- Cushions the end of travel of four robot joints; seven are used per robot, 2800 a year.
- It is bonded to a flat metal face. The smallest such face is 28 × 22 mm.
- At the end of normal travel the tightest joint leaves 8.6 mm between that face and the metal that comes toward it. The pad must not touch yet.
- Worst load: 19 kN, from 3060 N m at a 160 mm radius. There the moving metal covers only 17 mm of the 22 mm side, from one edge.
- Touched rarely. It may be replaced after a full-speed crash.
- Oil mist, 0 to 45 °C.

One pad for all seven places has to fit the smallest face and the tightest gap. I make it 28 × 20 mm and 8 mm thick, which leaves 0.6 mm free at the end of normal travel.

The worst load falls on 16 mm of the pad's 20 mm side and makes 19,000/(28 × 16) = 42 MPa. Soft rubber would be crushed flat, so I use polyurethane of 95 Shore A. It will still be squeezed hard, and how much thickness remains has to be tested. The metal behind it takes the force in any case.

At 2800 a year a small injection mould pays. The sides have 1° of draft and the corners a 2 mm radius. The back is flat for the adhesive.

CAD program (build123d, mm):

```python
"""Stop pad."""

import math
from types import SimpleNamespace as Sizes
from build123d import *

WAYS = {"+X": (1, 0, 0), "-X": (-1, 0, 0), "+Y": (0, 1, 0), "-Y": (0, -1, 0), "+Z": (0, 0, 1), "-Z": (0, 0, -1)}
CENTRE = (0, 0)


def corners(wide, high, about=CENTRE, r=0):
    """A rectangle's corners, rounded by r (chamfered, if negative)."""
    return [(about[0] + i * wide / 2, about[1] + j * high / 2, *([r] if r else [])) for i, j in ((-1, -1), (1, -1), (1, 1), (-1, 1))]


PAD = Sizes(wide=28, high=20, thick=8, fold=3)


def point(way, at, spot=CENTRE):
    u, v = spot[:2]
    return Vector({"X": (at, u, v), "Y": (u, at, v), "Z": (u, v, at)}[way[1]])


def shape(outline, place):
    """A face through corners (u, v); a third number rounds the corner, or chamfers it if negative."""
    turns = []
    for before, corner, after in zip(outline[-1:] + outline[:-1], outline, outline[1:] + outline[:1]):
        p, r = place(corner), corner[2] if len(corner) > 2 else 0
        a, b = (place(before) - p).normalized(), (place(after) - p).normalized()
        half = math.radians(a.get_angle(b)) / 2
        back = r / math.tan(half) if r > 0 else -r
        turns.append((p + a * back, p + (a + b).normalized() * (r / math.sin(half) - r) if r > 0 else None, p + b * back))
    edges = []
    for (start, middle, end), (following, _, _) in zip(turns, turns[1:] + turns[:1]):
        if (end - start).length > 1e-6:
            edges.append(Edge.make_line(start, end) if middle is None else Edge.make_three_point_arc(start, middle, end))
        if (following - end).length > 1e-6:
            edges.append(Edge.make_line(end, following))
    return Face(Wire(edges))


def sketch(outline, way="+Z", at=0):
    """An outline laid on a level, facing way."""
    face = shape(outline, lambda c: point(way, at, c))
    return face if face.normal_at().dot(Vector(WAYS[way])) > 0 else -face


thick = PAD.thick

with BuildPart() as pad:
    extrude(sketch(corners(PAD.wide, PAD.high, r=2)), thick, taper=1)

result = pad.part
```
